- One of four posts that hold two 16 mm steel plates 132 mm apart. Between the plates a pinion drives a lance.
- Datum: the rear plate's front face and the post's own axis.
- The rear plate stays on for good. The front plate comes off for service and must return to the same place. It has a 17.5 mm hole on each post's axis, and on two posts an 8 mm pin hole 12 mm off the axis both ways.
- A 5 mm guard is held to the outer side of two posts by an M16 x 25 bolt at mid-length.
- Load: 18 kN across the front plate, shared by four posts.
- All posts should be interchangeable. 80 a year.

Each post takes 4.5 kN across its end. If the bolted end is free to turn, that makes 4.5 x 132 = 594 N m at the rear. A 40 mm square with 5 mm corner radii has about 10,300 mm³, so the stress is 58 MPa, modest for weldable S355. Square bar is sawn to 133 mm, then drilled and tapped with 1 mm to spare at the front end. The four lengths must match, because they set the plates parallel. A saw does not hold that and welding shifts the ends, so the four front ends are milled in one set-up to 132 mm once the posts are welded on.

The rear end is plain, for welding. The front end has an M16 thread 24 mm deep on the axis and, beside it, an 8 mm hole 15 mm deep for the pin that brings the front plate back to its place. At mid-length an M16 hole goes right through, so the guard's bolt can enter from either side.

Only two posts use the guard's hole, but all four get it. One part is then never fitted in the wrong corner. The pin hole waits until the posts are welded and milled. It is then drilled and reamed through the front plate's pin holes, into the two posts that use it: made earlier, it would shift with the weld, or face the wrong way on a turned post, and the pin would miss the plate. The model shows a post with its pin hole.

The model, in FreeCAD:

```python
"""Feed box tie."""

import FreeCAD as App
import Part
from FreeCAD import Vector
from math import radians, tan

FEED_GAP = 132
TIE = 40
TIE_DOWEL = (12, 12)
METRIC = {3: (0.5, 3.4), 4: (0.7, 4.5), 5: (0.8, 5.5), 6: (1, 6.6), 8: (1.25, 9), 10: (1.5, 11), 12: (1.75, 13.5), 16: (2, 17.5), 20: (2.5, 22)}
TO_X = App.Rotation(Vector(0, 0, 1), Vector(1, 0, 0))


def tapped(part, d, depth, *places):
    """Blind tapped holes along -z of each place, with the tap drill's run-out and point."""
    pitch = METRIC[d][0]
    core, end = (d - pitch) / 2, depth + 3 * pitch
    corners = [(0, 0), (d / 2, 0), (d / 2, -depth), (core, -depth), (core, -end), (0, -end - core / tan(radians(59)))]
    outline = Part.makePolygon([Vector(x, 0, z) for x, z in corners + corners[:1]])
    hole = Part.Face(outline).revolve(Vector(0, 0, 0), Vector(0, 0, 1), 360)
    for place in places:
        part = part.cut(hole.transformed(place.toMatrix()))
    return part


def bored(part, d, depth, *places):
    """Plain holes along -z of each place."""
    hole = Part.makeCylinder(d / 2, depth, Vector(0, 0, -depth))
    for place in places:
        part = part.cut(hole.transformed(place.toMatrix()))
    return part


def make_feed_box_tie():
    part = Part.makeBox(TIE, TIE, FEED_GAP, Vector(-TIE / 2, -TIE / 2, 0))
    part = part.makeFillet(5, [e for e in part.Edges if abs(e.BoundBox.ZLength - FEED_GAP) < 0.01])
    part = tapped(part, 16, 24, App.Placement(Vector(0, 0, FEED_GAP), App.Rotation()))
    part = bored(part, 8, 15, App.Placement(Vector(*TIE_DOWEL, FEED_GAP), App.Rotation()))
    part = bored(part, 16, TIE, App.Placement(Vector(TIE / 2, 0, FEED_GAP / 2), TO_X))
    return part


result = make_feed_box_tie()
Part.show(result)
```
